The fixed part of a quadcopter's outrunner motor carries stator and bearings on the arm. Heights are from the arm's top face, on the motor's axis.

- Arm: 9 mm thick; four M4 x 14 screws from below on a 25 mm square.
- Two ball bearings, 8 x 16 x 5 mm. A spacer 13 ±0.02 mm long separates their inner rings, and the outer rings must match it.
- A washer and screw head, 3.2 mm high together, hang under the lower bearing and must clear the arm.
- Stator: bore 19 mm, 14 mm high, underside at 12.5 mm.
- Winding: coils start at 12.6 mm radius; outside 15 mm radius it hangs down to 6.5 mm. It needs cooling air from below. Its three lead ends leave at arm level, midway between two screws.
- Thrust 75 N upwards, torque 1.7 N m.
- 8,000 a year.

Bearings and stator must share one axis, so this is a turned part, with both bearing seats bored in one chucking. Aluminium 7075 keeps the thin column strong: its wall is 1.5 mm round the upper bearing's 16.02 mm seat.

A shoulder 13 mm long separates the bearings, and both its faces are held to 0.02 mm to match the spacer. Thrust presses the lower bearing up against it. The lower bearing starts at 4.5 mm, which leaves 1.3 mm under the screw head. The stator is bonded on an 18.96 mm column and rests on a step at 12.5 mm.

The foot is milled to four legs, 8 mm wide and 5 mm thick, so air reaches the copper between them. Each has a through M4 thread, which the 14 mm screw fills exactly. The torque puts only 1,700 / (4 x 17.7) = 24 N on each screw. Fillets of 4 mm join the legs to the hub.

The model, in FreeCAD:

```python
"""Motor base."""

import FreeCAD as App
import Part
from FreeCAD import Vector
import math

CORNERS = {"front left": (1, -1), "front right": (-1, -1), "rear right": (-1, 1), "rear left": (1, 1)}
MOTOR_SQUARE = 25  # standard motor pattern, four M4 on 25 x 25
STATOR_Z = 12.5
STATOR_BORE = 19
GLUE_GAP = 0.04
BASE_D, BASE_T, BASE_HUB_D, LEG_W, LEG_FILLET = 44, 5, 21.5, 8, 4
BEARING_D = 16
BEARING_W = 5
BEARING_SEAT = BEARING_D + 0.02  # bonded with retaining compound
COLUMN_TOP, LOWER_BEARING_Z, SHOULDER_BORE = 27.5, 4.5, 14.5
LEAD_IN = 0.3


def four(point):
    return [(sx * point[0], sy * point[1]) for sx, sy in CORNERS.values()]


def lathed(points):
    """The half section (r, z) of a round piece."""
    return Part.Face(Part.makePolygon([Vector(r, 0, z) for r, z in points + points[:1]]))


MOTOR_SCREW_PLACES = four((MOTOR_SQUARE / 2, MOTOR_SQUARE / 2))


def base_legs():
    hub, half, end = BASE_HUB_D / 2 + 1, LEG_W / 2, (BASE_D + 6) / 2
    # one leg along +x, with the fillet that joins it to the hub
    y = half + LEG_FILLET
    center = Vector(math.sqrt((hub + LEG_FILLET) ** 2 - y ** 2), y, 0)
    inward = center * (-1 / (hub + LEG_FILLET))
    on_hub = center + inward * LEG_FILLET
    middle = center + (inward + Vector(0, -1, 0)).normalize() * LEG_FILLET
    on_leg = Vector(center.x, half, 0)
    tip = Vector(end, half, 0)

    edges = []
    for angle in (45, 135, 225, 315):
        def turned(p, side=1, extra=0):
            return App.Rotation(Vector(0, 0, 1), angle + extra).multVec(Vector(p.x, side * p.y, 0))

        edges += [
            Part.Arc(turned(on_hub, -1), turned(middle, -1), turned(on_leg, -1)).toShape(),
            Part.LineSegment(turned(on_leg, -1), turned(tip, -1)).toShape(),
            Part.LineSegment(turned(tip, -1), turned(tip)).toShape(),
            Part.LineSegment(turned(tip), turned(on_leg)).toShape(),
            Part.Arc(turned(on_leg), turned(middle), turned(on_hub)).toShape(),
            Part.Arc(turned(on_hub), turned(Vector(hub, 0, 0), 1, 45), turned(on_hub, -1, 90)).toShape(),
        ]
    return Part.Face(Part.Wire(edges))


seat, column, bore, c = BEARING_SEAT / 2, (STATOR_BORE - GLUE_GAP) / 2, SHOULDER_BORE / 2, LEAD_IN
lower, upper = LOWER_BEARING_Z + BEARING_W, COLUMN_TOP - BEARING_W
base = lathed([(seat + c, 0), (BASE_D / 2, 0), (BASE_D / 2, BASE_T - c), (BASE_D / 2 - c, BASE_T), (BASE_HUB_D / 2, BASE_T), (BASE_HUB_D / 2, STATOR_Z),
               (column, STATOR_Z), (column, COLUMN_TOP - c), (column - c, COLUMN_TOP), (seat + c, COLUMN_TOP), (seat, COLUMN_TOP - c),
               (seat, upper), (bore, upper), (bore, lower), (seat, lower), (seat, c)]).revolve(Vector(0, 0, 0), Vector(0, 0, 1), 360)
base = base.common(base_legs().extrude(Vector(0, 0, COLUMN_TOP)))
base = base.cut([Part.makeCylinder(4 / 2, BASE_T + 2, Vector(x, y, -1)) for x, y in MOTOR_SCREW_PLACES])

result = base.removeSplitter()
Part.show(result)
```
